At the outer ends of two push rods we need a piece that reaches back over the rods and shoves a row of racks by the edge of the first rack's sole.

Datum: midway between the rod ends at rest; x inward to the racks, z up. The rods are 10 mm, at y ±13, with M4 threads in their ends. The sole's edge is 5 mm thick, from z 40 to 45. The stroke is 80 mm, and at its end the sole's edge must stand at x 176.6. At rest nothing may reach the tray wall at x 98.8.

On the way the piece passes a tray window 74 mm wide and 9 mm high, centred at z 42.5. Its outer part stops in an opening in the side wall, beside screw heads 7.6 mm across at y ±32, z 0. A housing closes the space 6 mm outside the rod ends.

The push is 96 N at most. Wet surroundings; 80 a year.

The push edge has to lie at x 176.6 − 80 = 96.6 mm at rest, which is 2.2 mm short of the tray wall. A single right-angle fold in 3 mm stainless 304 gets there: an upright web on the rod ends and a flat tongue running inward.

The tongue lies from z 41 to 44, within the thickness of the sole's edge, and has 3 mm above and below it in the window. It is 68 mm wide with its front corners cut off by 4 mm.

The web narrows to 42 mm at the rods, so it passes between the guide's screw heads. Countersunk screws keep its outer face flat, 3 mm from the housing.

The push acts 42.5 mm above the rods and bends the web most at their upper edge, 5 mm up. There 96 N x 37.5 mm on a section of 42 x 3 mm gives 57 MPa, about a quarter of the steel's yield.

The part in build123d (millimetres):

```python
"""Pusher. Turns up and back from the ends of the rods, and pushes the rack's sole with its edge; the origin is between the rod ends."""

from build123d import *

SOLE_W, PLACES = 73.6, 6
PASSING = 2  # between a crossing rack and the lane that has been pushed home
COLUMN = (SOLE_W * (PLACES - 1) + PASSING) / 2  # where racks cross from lane to lane
SHIFT = SOLE_W + PASSING
HALF = 245
SHEET = 1.2
HOUSING_OUT = 85
THROW = 40
STROKE = 2 * THROW
PUSH_Y = 13
PUSH_Z = 125
PUSHER_T, PUSHER_W, PUSHER_Z, PUSHER_EDGE, PUSHER_FLARE = 3, 68, 167.5, 8, (14, 26)
PUSHER_ROOM = 3  # between a pusher and all the sheet round it
PUSHER_NECK = 2 * (PUSH_Y + PUSHER_EDGE)
PUSHER_WEB = HALF + HOUSING_OUT - SHEET - PUSHER_ROOM - PUSHER_T
PUSHER_FACE = COLUMN + SOLE_W / 2 + STROKE - SHIFT  # at rest it is clear of the tray, which can then be lifted out
CLEAR = {2: 2.4, 3: 3.4, 4: 4.5, 5: 5.5, 6: 6.6, 8: 9}
X, Y, Z = Vector(1, 0, 0), Vector(0, 1, 0), Vector(0, 0, 1)
SIDES = (-1, 1)
STANDING = (Align.CENTER, Align.CENTER, Align.MIN)


def aim(point, way, across=None):
    """A place at the point, with its z along the way."""
    return Plane(point, x_dir=across, z_dir=way).location


def boss(points, way, d, length, mode=Mode.ADD):
    with Locations(*[aim(p, way) for p in points]):
        Cylinder(d / 2, length, align=STANDING, mode=mode)


def bore(points, way, d, depth):
    boss(points, way, d, depth, Mode.SUBTRACT)


def countersink(points, way, d, depth):
    """A through hole for an ISO 10642 head."""
    bore(points, way, CLEAR[d], depth)
    with Locations(*[aim(p, way) for p in points]):
        Cone(1.12 * d, 0, 1.12 * d, align=STANDING, mode=Mode.SUBTRACT)


def fold(axis, corners, t, span, r=None):
    """A folded strip along the axis. The corners lie on one face, the metal to their left; r is the inside radius."""
    r, points = r or t, [Vector(*c) for c in corners]
    ways = [(b - a).normalized() for a, b in zip(points, points[1:])]
    lefts = [Z.cross(w) for w in ways]
    others = [p + (m + n) * (t / (1 + m.dot(n))) for p, m, n in zip(points, lefts[:1] + lefts, lefts + lefts[-1:])]
    with BuildSketch() as section:
        Polygon(*points, *others[::-1], align=None)
        for k in range(1, len(points) - 1):
            outer, inner = (points[k], others[k]) if ways[k - 1].cross(ways[k]).Z > 0 else (others[k], points[k])
            fillet(section.vertices().sort_by_distance(inner)[0], r)
            fillet(section.vertices().sort_by_distance(outer)[0], r + t)
    plane, way = {"X": (Plane.YZ, X), "Y": (Plane.XZ, Y), "Z": (Plane.XY, Z)}[axis]
    extrude(Pos(way * span[0]) * (plane * section.sketch), span[1] - span[0], dir=way)


t, reach, top = PUSHER_T, PUSHER_WEB - PUSHER_FACE, PUSHER_Z + PUSHER_T / 2 - PUSH_Z
half, neck, (low, high) = PUSHER_W / 2, PUSHER_NECK / 2, PUSHER_FLARE
with BuildPart() as pusher:
    fold("Y", [(reach, top), (-t, top), (-t, high)], t, (-half, half))
    chamfer(pusher.edges().filter_by(Axis.Z).group_by(Axis.X)[-1], 4)
    with BuildSketch(Plane.YZ):
        Polygon((-half, high), (-neck, low), (-neck, -PUSHER_EDGE), (neck, -PUSHER_EDGE), (neck, low), (half, high), align=None)
    extrude(amount=-t)
    countersink([(-t, s * PUSH_Y, 0) for s in SIDES], X, 4, t)

result = pusher.part
```
